Cargo drone propellers of 710 mm diameter turn clockwise, seen from above, on half of the motors; each has two of this part. It swings on a pin 28 mm from the rotor's axis, so that it can fold. A bronze bush, 12 mm outside and 8 mm long, is pressed into it, and washers of 26 mm diameter lie against both faces, 8.1 mm apart. In hover it lifts 27 N at 3,400 rpm; at most 49 N at about 4,500 rpm, when it pulls on the pin with about 1.8 kN. It needs a place for an M2.5 balancing screw. Rain, dust and sun; 720 a year.

At 720 a year a two-plate mould pays, and each blade comes out alike, which helps balance. Nylon with 30% glass is the material.

The blade reaches 327 mm from the pin. Its width in plan falls from 60 mm near the root to 21 mm at the tip, and pitch from 19° to 7°, since the tip moves faster. The leading edge faces clockwise.

The eye is 28 mm across and 8 mm thick, with 1° of draft. Grooves in both faces core it to a 3.2 mm web, so there is no thick lump to sink.

The neck is 4.2 mm thick, and 26.5 mm wide at the balancing screw, so it leads the pull past the screw's hole without ribs: 1.8 kN on (26.5 − 2.5) × 4.2 = 101 mm² is 18 MPa on average, and more at the edges of the holes. Lift bends the blade up only until the pull balances it, at about 49 / 1,800 = 1.6°. That bending adds stress at the neck, so a spin test must confirm it.

Glass-filled nylon under pull and bending cracks from sharp inside corners. So the eye and the screw's boss rise from the neck in radii of 1 mm, and the floors of the grooves have the same radii. Ribs would add corners where they run out into the twisted blade, which is why the neck is wide instead. A rim 1.2 mm wide, about as thick as the neck, carries the radius all round the eye. The walls of boss, grooves and rim have 1° of draft like the eye's, so that they leave the mould.

Two things must still change before the mould is cut. The neck's sides are drawn upright, and need 1° of draft too. And 25 mm from the pin, where the neck widens into the blade, its edges turn in sharp inside corners, by 36° at the trailing edge: these need radii of at least 1 mm.

The part in CadQuery (millimetres):

```python
"""Blade CW."""

import math
import cadquery as cq


def sin(a):
    return math.sin(math.radians(a))


def cos(a):
    return math.cos(math.radians(a))


BLADE_T = 8
BLADE_EYE_R = 14
BLADE_DRAFT = 1
BLADE_BUSH = (10, 12)
NECK_T, EYE_GROOVE, EYE_WEB = 4.2, (8.4, 11.8), 3.2  # under the washers the eye is cored out to an H
BLADE_SCREW, BLADE_BOSS_D = 21, 5.5
CORNER_R, FOOT_RIM, FOOT_SINK = 1, 1.2, 0.05  # the inside corners of eye, boss and grooves are rounded; the rim under each foot lies a little deep in the neck, so that they join cleanly
# The neck is wide enough to carry the pull past the balancing screw without ribs
BLADE_ROWS = [(0, 14.5, -14.5, 0, NECK_T, NECK_T, 0), (25, 13, -13, 0, NECK_T, NECK_T, 0), (66, 21, -39, 19, 4.4, 1.2, 2.4), (130, 19, -31, 14, 4, 1, 2),
              (230, 15, -20, 10, 3, 1, 1.4), (327, 11, -10, 7, 1.9, 1, 0.7)]


def reverse(spots):
    return [(a, -b) for a, b in spots]


def turned_at(x, profile, corners):
    """Turns a profile about the upright axis at x, with the given corners rounded."""
    sketch = cq.Sketch().polygon([*profile, profile[0]])
    for corner in corners:
        sketch = sketch.reset().vertices(cq.selectors.NearestToPointSelector((*corner, 0))).fillet(CORNER_R)
    return cq.Workplane("XZ", origin=(x, 0, 0)).placeSketch(sketch.reset()).revolve(360, (0, 0, 0), (0, 1, 0))


def rising(r):
    """The outside of eye or boss from the parting up: rim, foot, and a drafted wall that ends at radius r."""
    foot, lean = NECK_T / 2 - FOOT_SINK, sin(BLADE_DRAFT)
    wall = r + (BLADE_T / 2 - foot) * lean
    return [(wall + FOOT_RIM + foot * lean, 0), (wall + FOOT_RIM, foot), (wall, foot), (r, BLADE_T / 2)]


def groove_profile():
    """The groove in the eye's upper face, narrower at its floor."""
    (inner, outer), lean = EYE_GROOVE, (BLADE_T - EYE_WEB) / 2 * sin(BLADE_DRAFT)
    return [(inner, BLADE_T / 2), (inner + lean, EYE_WEB / 2), (outer - lean, EYE_WEB / 2), (outer, BLADE_T / 2)]


def blade_line(row, face):
    """Points from the leading to the trailing edge: face 1 the back of the blade, -1 its pressure side, 0 the camber line."""
    x, lead, trail, pitch, thick, edge, camber = row
    points = []
    for share, full in ((0, 0), (0.12, 0.7), (0.35, 1), (0.68, 0.65), (1, 0)):
        y = lead + share * (trail - lead)
        points.append(cq.Vector(x, y, y * sin(pitch) / cos(pitch) + camber * 4 * share * (1 - share) + face * (edge + full * (thick - edge)) / 2))
    return points


def blade_section(row):
    back, front = blade_line(row, 1), blade_line(row, -1)[::-1]
    return cq.Wire.assembleEdges([
        cq.Edge.makeSpline(back),
        cq.Edge.makeLine(back[-1], front[0]),
        cq.Edge.makeSpline(front),
        cq.Edge.makeLine(front[-1], back[0]),
    ])


def make_blade_ccw(neck_hole=2.5):
    top = cq.Workplane("XY", origin=(0, 0, BLADE_T / 2))
    vane = cq.Solid.makeLoft([blade_section(row) for row in BLADE_ROWS], True)
    eye, boss, profile = rising(BLADE_EYE_R), rising(BLADE_BOSS_D / 2), groove_profile()
    groove = turned_at(0, profile, profile[1:3])
    return (
        top.newObject([vane])
        .union(turned_at(0, [(0, -BLADE_T / 2), *reverse(eye[1:])[::-1], *eye, (0, BLADE_T / 2)], [eye[2], reverse(eye)[2]]))
        .union(turned_at(BLADE_SCREW, [(0, 0), *boss, (0, BLADE_T / 2)], [boss[2]]))
        .cut(groove)
        .cut(groove.mirror("XY"))
        .pushPoints([(0, 0)])
        .hole(BLADE_BUSH[1])
        .pushPoints([(BLADE_SCREW, 0)])
        .hole(neck_hole)
    )


neck_hole = 2.5

result = make_blade_ccw(neck_hole).mirror("XZ")
```
